The terminal box on a crane motor needs a seal under its flat lid, good for dust and splashes (IP54), and the lid gets opened for service.

The lid is 94 x 111 mm. At each corner an M5 screw stands 6 mm in from both edges and pulls the lid onto a raised metal pad. The pad fills the corner 10 mm each way, with its inner corner rounded to 4 mm about the screw. Between the pads the box's wall is 3 mm wide, flush with the lid's edge, and lies 1 mm below the lid. Round each screw it passes inside the pad, out to 7 mm from the screw's centre. The box can get warm, up to 85 °C or so. 3,000 a year.

The pads fix the gap at 1 mm, so the fitter can't crush the seal by overtightening. A closed-cell sponge 1.5 mm thick is then squeezed by a third, which closes small unevenness without bowing the lid.

It is one closed frame, cut with a steel-rule die from sheet that is self-adhesive on the lid's side, so it comes away with the lid and stays in place.

Along the sides it is 5 mm wide on a 3 mm wall. The extra 2 mm hangs inside the box, so a gasket stuck on slightly askew still covers most of the wall. At the corners it steps inside the pads and keeps 3 mm of width there, 2 mm of it on the wall. All four screw holes thus lie outside the seal, and water that creeps down a screw stays out of the box.

The notches clear the pads by 1 mm: they are 11 mm each way, with the inner corner rounded to 5 mm about the screw. With notches of the pads' own size, a gasket that sits 0.5 mm askew laps that far onto a pad, and the sponge caught there keeps the lid off the metal.

The part in build123d (millimetres):

```python
"""Lid gasket."""

from build123d import *

LID_POST_R = 7
LID_PAD_R = 4
BOX_L = 111
BOX_H = 94
BOX_R = 6
LID_GASKET_T = 1.5
LID_GASKET_W = 5
LID_BOLTS = [(a * (BOX_H / 2 - BOX_R), b * (BOX_L / 2 - BOX_R)) for a in (1, -1) for b in (1, -1)]


def box_opening(wall, post):
    with BuildSketch() as opening:
        RectangleRounded(BOX_H - 2 * wall, BOX_L - 2 * wall, BOX_R - wall)
        with Locations(*LID_BOLTS):
            Circle(post, mode=Mode.SUBTRACT)
        fillet(opening.vertices(), 3)
    return opening.sketch


def corner_pads(r=LID_PAD_R):
    """Where the lid is screwed down on metal, outside its gasket."""
    with BuildSketch() as pads:
        with GridLocations(BOX_H, BOX_L, 2, 2):
            RectangleRounded(2 * (BOX_R + r), 2 * (BOX_R + r), r)
    return pads.sketch


with BuildPart() as gasket:
    with BuildSketch() as outline:
        Rectangle(BOX_H, BOX_L)
        add(corner_pads(LID_PAD_R + 1), mode=Mode.SUBTRACT)  # clear of the pads, even when stuck on slightly askew
        fillet([v for v in outline.vertices() if abs(v.X) > BOX_H / 2 - 1 or abs(v.Y) > BOX_L / 2 - 1], 1)
        add(box_opening(LID_GASKET_W, LID_POST_R + 1), mode=Mode.SUBTRACT)
    extrude(amount=LID_GASKET_T)

result = gasket.part
```
